This part closes the drive side of a small robot's shoulder and keeps dust and oil mist off a belt drive. Sizes are in mm from the shoulder joint's axis, x forward and y up; z is measured from the arm's middle plane.

- The link's flat face lies at z = 72. Its outline follows arcs (x, y, radius; minus is hollow): (0, 0, 63), (−158.5, −22, −96), (−71.5, −110, 24.6), (−77.5, −163, 8.6), (65, −164, 7.6), (58, −137, 14.6), (97, −75, −57). Below, the front is trimmed to about x = 66.
- M3 threads, 9 deep: (0, 59.2), (39.5, −52), (60, −131), (−16, −167), (−88.5, −131), (−58, −28).
- A foam seal between the two needs a 1 mm gap.
- Pulleys 40 across reach z = 90.3 at (0, 0) and 91.5 at (−48, −121), where a small boss, 17 across, reaches 94.3.
- The upper arm swings past: stand out at most 1 mm beyond the outline.
- It carries no arm load, only knocks. 500 a year.

The cover must clear the lower pulley's boss at z = 94.3 and stay inside the link's outline. I make it as an ABS moulding with 2.8 mm walls, which takes knocks.

The roof is at z = 103 and falls away in three flat facets. Over the outer edge of the lower pulley's boss its inside is still at about 96.1, which leaves 1.8 mm. The walls follow the link's outline and draw in by 1.1° for the mould.

Each screw sits in a notch that opens outward. Notches, holes and walls all release along z, so the mould needs no slides. The head rests 8.5 mm above the link, and an M3 x 16 screw then has 7.5 mm in the thread.

Under each screw a small pad stands 1 mm below the rim and meets the metal. The pads set the seal's gap, as long as the screw isn't overtightened. Each meets the metal in a ring 6.8 across outside and 5.04 inside, which is 16.4 mm². ABS yields at about 40 MPa, so a pad is crushed at some 650 N, or 0.2 x 3 mm x 650 N = 0.4 N m. Tighten the screws to 0.25 N m beyond what it takes to turn them in. The bosses above them are cored 4.7 mm deep from the rim, so that they aren't thick lumps of plastic.

The part in CadQuery (millimetres):

```python
"""Shoulder cover."""

import math
import cadquery as cq

DRAFT = math.tan(math.radians(1.1))  # draft for the mould
COVER_WALL = 2.8
NOTCH_R = 3.4
NOTCH_WALL = 2.2
GASKET = 1
DEEP_GRIP = 8.5
BOSS_CORE = (4.6, 4.7)
CLEAR = {3: 3.4, 4: 4.5, 5: 5.5, 6: 6.6, 8: 9}
SHOULDER = [(0, 0, 64.5), (-158.5, -22, -95), (-71.5, -110, 26), (-77.5, -163, 10), (65, -164, 9), (58, -137, 16), (97, -75, -56)]
SHOULDER_SEAM = 72
SHOULDER_TOP = 103
SHOULDER_CROWN = (74, 375)
SHOULDER_FACETS = [((50, 35), (-50, 35), 0.72), ((-27, -91), (43, -32), 0.2), ((-90, -92), (-27, -92), 0.11)]
SHOULDER_SCREWS = [(0, 59.2, 90), (39.5, -52, -22), (60, -131, 10), (-16, -167, -90), (-88.5, -131, 191), (-58, -28, 178)]


def tangents(circles, inset=0.0):
    """Start, middle and end of each arc of an outline."""
    discs = [(cq.Vector(x, y, 0), r - inset) for x, y, r in circles]
    normals = [math.atan2((b - a).y, (b - a).x) - math.acos((ra - rb) / (b - a).Length) for (a, ra), (b, rb) in zip(discs, discs[1:] + discs[:1])]
    arcs = []
    for k, (centre, r) in enumerate(discs):
        start, end = normals[k - 1], normals[k]
        sweep = (end - start) % math.tau if r > 0 else -((start - end) % math.tau)
        arcs.append([(centre.x + r * math.cos(t), centre.y + r * math.sin(t)) for t in (start, start + sweep / 2, end)])
    return arcs


def outline(circles, inset=0.0, z=0.0):
    arcs = tangents(circles, inset)
    profile = cq.Workplane(origin=(0, 0, z)).moveTo(*arcs[0][0])
    for (_, middle, end), following in zip(arcs, arcs[1:] + arcs[:1]):
        profile = profile.threePointArc(middle, end).lineTo(*following[0])
    return profile.close().val()


def drafted(circles, z0, z1, inset=0.0, draft=DRAFT):
    """An outline drawn out along z, with draft away from z = 0."""
    return cq.Solid.makeLoft([outline(circles, inset + abs(z) * draft, z) for z in (z0, z1)], True)


def peg(d, z0, z1):
    """A round pad or core: d across at its tip z1, and wider toward its root."""
    profile = [(0, z0), (d / 2 + abs(z1 - z0) * 2 * DRAFT, z0), (d / 2, z1), (0, z1)]
    return cq.Workplane("XZ").polyline(profile).close().revolve(360, (0, 0, 0), (0, 1, 0)).val()


def crown(inset=0.0):
    front, r = SHOULDER_CROWN
    return (
        cq.Workplane("ZX")
        .workplane(offset=-300)
        .circle(r - inset)
        .extrude(600)
        .rotate((0, 0, 0), (0, 0, 1), -3)
        .translate((front - 0.3 - r, -135, 0))
    )


def facet(a, b, slope, z):
    """A plane through the line from a to b at height z, which falls away to the line's right."""
    along = (cq.Vector(*b, 0) - cq.Vector(*a, 0)).normalized()
    return cq.Plane(origin=(*a, z), xDir=along, normal=cq.Vector(along.y * slope, -along.x * slope, 1))


def top_edges(body, shared):
    tops = [f for f in body.faces().vals() if f.normalAt().normalized().z > 0.5]
    return body.edges().filter(lambda e: sum(any(e.isSame(k) for k in f.Edges()) for f in tops) == shared)


def faceted(circles, seam, top, facets, edge, wall=0.0):
    """A cover's body: drafted walls under a roof of flat facets. With a wall, the room inside it."""
    walls = drafted(circles, max(seam - 15, 0), top + 5, wall)
    box = walls.BoundingBox()
    roof = cq.Workplane(origin=(box.xmin - 8, box.ymin - 8, -50)).box(box.xlen + 16, box.ylen + 16, top - wall + 50, centered=False)
    for a, b, slope in facets:
        above = cq.Workplane(facet(a, b, slope, top)).workplane(offset=-wall).box(1000, 1000, 200, centered=(True, True, False))
        roof = roof.cut(above)
    body = top_edges(roof, 2).fillet(12 - wall).intersect(cq.Workplane(obj=walls))
    return top_edges(body, 1).fillet(edge - wall)


def notched(outside, room, screws, seam, grip):
    """A shell with a notch in its rim for each screw head. Under each a pad stands on the link, and sets the gasket's gap."""
    places = [cq.Location(cq.Vector(x, y, 0), cq.Vector(0, 0, 1), angle) for x, y, angle in screws]
    rim, floor = seam + GASKET, seam + grip

    def at_screws(tool):
        return cq.Workplane().pushPoints(places).eachpoint(lambda place: tool.moved(place))

    def slot(r, z0):
        return drafted([(0, 0, r), (14, 0, r)], 0, 40, 0, -DRAFT).translate(cq.Vector(0, 0, z0))

    clearance = cq.Workplane(origin=(0, 0, seam - 1)).circle(CLEAR[3] / 2).extrude(grip + 2).val()
    cover = (
        outside.cut(room.cut(at_screws(slot(NOTCH_R + NOTCH_WALL, seam - 2))))
        .intersect(cq.Workplane(origin=(0, 0, rim)).box(1000, 1000, 200, centered=(True, True, False)))
        .union(at_screws(peg(2 * NOTCH_R, rim, seam)))
        .cut(at_screws(slot(NOTCH_R, floor)))
        .cut(at_screws(clearance))
    )
    if floor - rim > BOSS_CORE[1]:
        cover = cover.cut(at_screws(peg(BOSS_CORE[0], seam - 1, rim + BOSS_CORE[1])))  # tall bosses are cored from the rim
    return cover


def make_shoulder_cover():
    outside, room = (
        faceted(SHOULDER, SHOULDER_SEAM, SHOULDER_TOP, SHOULDER_FACETS, 4, wall).intersect(crown(wall))
        for wall in (0, COVER_WALL)
    )
    return notched(outside, room, SHOULDER_SCREWS, SHOULDER_SEAM, DEEP_GRIP)


result = make_shoulder_cover()
```
